- Protects a small measuring amplifier on the outside of a leg press carriage from knocks, lint and cleaning wipes.
- Datum: the board's centre on the carriage plate's outer face; x forward, z up.
- Board: 62 × 52 mm. With plugs and leads it needs 10 mm of height.
- Leads come through two 13.5 mm holes in the plate at x = 38, z = ±33; both must be covered.
- The plate offers M4 threads at x = 0, z = ±48, in 10 mm of metal.
- Room: the plate ends at x = -51. Other parts begin at z = ±60 and x = 90.
- Moves at up to 1 m/s beside the patient's leg: no sharp corners, nothing to catch clothing.
- 80 a year, in a clinic.

Eighty a year do not pay for a mould, and a thin box with inside posts suits laser sintering, which needs no draft. The cover is PA12 with 2 mm walls, painted to match the carriage.

It measures 94 × 114 × 13 mm. The length just takes in the lead holes, whose edge at x = 44.75 meets the inner wall at 45; the 114 mm leave 3 mm to the neighbours at each end. Inside, 11 mm is free above the plate, 1 mm more than the board's leads need.

Two posts of 12 mm carry the screws' clamping force down to the plate, so the thin top is not bent. The M4 heads sink 5 mm and end 1 mm below the surface. The top edge is rounded by 4 mm. Of the upright corners, the two at the plate's end have a radius of 22 mm and the others 8.

The part in FreeCAD (millimetres):

```python
"""Amplifier cover. Origin and x are the brief's; the brief's z lies along y here, and z points outward from the plate."""

import FreeCAD as App
import Part
from FreeCAD import Vector

CLEAR = {3: 3.4, 4: 4.5, 5: 5.5, 6: 6.6, 8: 9.0, 10: 11.0, 12: 13.5}
HEAD = {3: 5.5, 4: 7, 5: 8.5, 6: 10, 8: 13, 10: 16, 12: 18}  # ISO 4762
AMP_COVER = (94, 114, 13)
AMP_COVER_SCREW_Z = 48
SIDES = (1, -1)  # the posts above and below the board


def rounded_block(length, width, height, left, right, top):
    """A block on z = 0 with corner radii left and right, and its top edge rounded."""
    block = Part.makeBox(length, width, height, Vector(-length / 2, -width / 2, 0))
    for x, radius in ((-length / 2, left), (length / 2, right)):
        corners = [
            e for e in block.Edges
            if abs(e.CenterOfMass.x - x) < 1e-4 and abs(abs(e.CenterOfMass.y) - width / 2) < 1e-4
        ]
        block = block.makeFillet(radius, corners)
    return block.makeFillet(top, [e for e in block.Edges if e.CenterOfMass.z > height - 1e-4])


def counterbored(point, m, sink, depth):
    """The cutter for a screw hole going down from point."""
    head = HEAD[m] + (1 if m < 8 else 2)
    down = Vector(0, 0, -1)
    return Part.makeCylinder(head / 2, sink, point, down).fuse(
        Part.makeCylinder(CLEAR[m] / 2, depth, point, down))


length, width, height = AMP_COVER
wall = 2
posts = [Vector(0, s * AMP_COVER_SCREW_Z, 0) for s in SIDES]

cover = rounded_block(length, width, height, 22, 8, 4)
cover = cover.cut(rounded_block(length - 2 * wall, width - 2 * wall, height - wall, 22 - wall, 8 - wall, 4 - wall))
cover = cover.multiFuse([Part.makeCylinder(6, height - 1.5, p) for p in posts]).removeSplitter()
for p in posts:
    cover = cover.cut(counterbored(p + Vector(0, 0, height), 4, 5, height))

result = cover
Part.show(result)
```
